- Right-hand end wall of a flail mower head. It carries the rotor's bearing, the drive motor and a skid, and closes the casing.
- Datum: rotor axis; x forward, z up. Ground at z = -212.
- Rotor: flails sweep 162 mm radius. It is welded up in one piece, longer than the head. Its tube, 114.3 mm thick, ends 4 mm short of the wall. Its shaft is 40 mm thick where it passes the wall, with a 50 mm collar 17 mm further in, inside the tube.
- Bearing housing: 95 mm spigot, four M10 screws on a 102 mm square. A fifth M10 screw, 68 mm under the axis, holds a separate filler plate that shuts the rotor's way in.
- Casing sheet to be welded on: 178 mm radius over the rotor, front edge at z = 146.
- Motor behind the casing, nominally 308.7 mm from the rotor at 127 degrees from forward. It moves 25 mm in and 22 mm out along that line. Its 45 mm shaft root and two M12 screw heads, 53.2 mm either side, pass into the wall. Two M12 screws 86 mm either side clamp it.
- Skid: M10 screws at (-160, -122), (132, -100), (312, 3).
- Ground roller: its shaft, 32 mm thick over its spacers, runs under the wall at (-228, -155), and 24 mm higher at the lowest cut.
- Load: 7 kN turning with the rotor, if an end flail is lost.
- 150 a year.

The rotor can't be threaded in endwise, so it has to come up from below. A slot 54 mm wide runs from the bearing hole to the lower edge. It lets the 40 mm shaft pass with 7 mm to spare on each side; the collar stays inside the tube. Once the rotor is in, the 10 mm filler plate shuts the slot. The head must not run without it, or the flails throw stones out there.

I use 10 mm S355 plate. The 7 kN bear on the housing's spigot: over 95 × 10 mm that is 7 MPa, and 17 when they point down, where the slot takes 54 mm of the seat. The thickness also gives the M10 screws one diameter of thread, so the housing and skid holes are tapped and need no nuts inside the casing.

The outline leaves 20 mm above the casing's front edge for a fillet weld. At the rear it grows into a lobe round the motor. There, three slots follow the motor's 47 mm of travel: one 50 mm wide for the shaft and two 24 mm wide for the screw heads, which are 21 mm over their corners. The two clamping holes are tapped M12.

The lower edge runs 154 mm under the axis, which is 58 mm off the ground, with a large radius toward the front. At the rear it steps up to 100 mm under the axis, which clears the roller's shaft by 15 mm at the lowest cut. All of it is one laser-cut blank.

The blank has no other holes.

CAD program (FreeCAD, mm):

```python
"""Right end plate. The motor's shaft and the heads of its two bolts run in slots.

Drawn with x forward and y up: the rotor's axis is at (1860, 212) and the ground at y = 0. z = 0 is the inner face.
"""

import math
import FreeCAD as App
import Part
from FreeCAD import Vector


def polar(centre, r, angle):
    return centre[0] + r * math.cos(math.radians(angle)), centre[1] + r * math.sin(math.radians(angle))


END_T = 10
END_LOW = 58
ROTOR = (1860, 212)
BELT_ANGLE = 127
BELT_CENTRES = 308.7
MOTOR = polar(ROTOR, BELT_CENTRES, BELT_ANGLE)
MOTOR_LOBE = [(*polar(polar(MOTOR, 128, BELT_ANGLE), v, BELT_ANGLE + 90), r) for v, r in ((-65, 95), (111, 100))]
END_FRONT = [(1590, 215, 10), (1590, 112, 15), (1660, 112, 15), (1672, END_LOW, 10), (1900, END_LOW, 150), (2138, 121, 80), (2236, 252, 20), (2226, 378, 15)]
RIGHT_END = [*END_FRONT, (1955, 378, 60), *MOTOR_LOBE, (1655, 300, 40), (1608, 256, 20)]
SKID_BOLTS = [(1700, 90), (1992, 112), (2172, 215)]
STUB_SLOT = 54
HOUSING_SPIGOT = 95
HOUSING_BOLTS = [(u, v) for u in (-51, 51) for v in (-51, 51)]  # four bolts on a 102 square
MOTOR_BOLTS = (-53.2, 53.2)  # SAE A: pilot 82.55, two bolts 106.4 apart
SLIDE_TRAVEL = (-25, 22)
SLIDE_BOLTS = (-86, 86)


def edges_through(corners):
    """Closed loop of lines through the corners, with a tangent arc at each corner."""
    points, spans = [Vector(x, y, 0) for x, y, r in corners], []
    for k, (x, y, r) in enumerate(corners):
        p = points[k]
        a, b = (points[k - 1] - p).normalize(), (points[(k + 1) % len(points)] - p).normalize()
        half = math.acos(a.dot(b)) / 2
        reach = r / math.tan(half)
        spans.append((p + a * reach, p + (a + b).normalize() * (r / math.sin(half) - r), p + b * reach))
    edges = []
    for k, (start, middle, end) in enumerate(spans):
        edges.append(Part.Arc(start, middle, end).toShape())
        edges.append(Part.makeLine(end, spans[(k + 1) % len(spans)][0]))
    return edges


def plate(edges):
    return Part.Face(Part.Wire(edges)).extrude(Vector(0, 0, END_T))


def holes(d, places):
    return [Part.makeCylinder(d / 2, END_T, Vector(x, y, 0)) for x, y in places]


def moved(places, origin):
    return [(origin[0] + u, origin[1] + v) for u, v in places]


def stub_slot():
    """The housing's spigot hole, open down to the ground."""
    x, y = ROTOR
    r, w = (HOUSING_SPIGOT + 0.4) / 2, STUB_SLOT / 2
    low = y - math.sqrt(r**2 - w**2)
    right, left = Vector(x + w, low, 0), Vector(x - w, low, 0)
    arc = Part.Arc(right, Vector(x, y + r, 0), left).toShape()
    sides = Part.makePolygon([left, Vector(x - w, 0, 0), Vector(x + w, 0, 0), right])
    return plate([arc, *sides.Edges])


def slide_slot(v, d):
    """Slot along x, as long as the motor's travel."""
    (u1, u2), r = SLIDE_TRAVEL, d / 2
    a, b = Vector(u1, v - r, 0), Vector(u2, v - r, 0)
    c, e = Vector(u2, v + r, 0), Vector(u1, v + r, 0)
    return plate([
        Part.makeLine(a, b),
        Part.Arc(b, Vector(u2 + r, v, 0), c).toShape(),
        Part.makeLine(c, e),
        Part.Arc(e, Vector(u1 - r, v, 0), a).toShape(),
    ])


def end_plate(corners):
    """The rotor's stub goes up the slot to its bearing."""
    end = plate(edges_through(corners))
    return end.cut([stub_slot(), *holes(10, [*moved(HOUSING_BOLTS, ROTOR), *SKID_BOLTS])])


slide = [slide_slot(v, d) for v, d in ((0, 50), *((v, 24) for v in MOTOR_BOLTS))]
slide += holes(12, [(0, v) for v in SLIDE_BOLTS])
motor = App.Placement(Vector(MOTOR[0], MOTOR[1], 0), App.Rotation(Vector(0, 0, 1), BELT_ANGLE))

result = end_plate(RIGHT_END).cut([s.transformed(motor.toMatrix()) for s in slide])
Part.show(result)
```
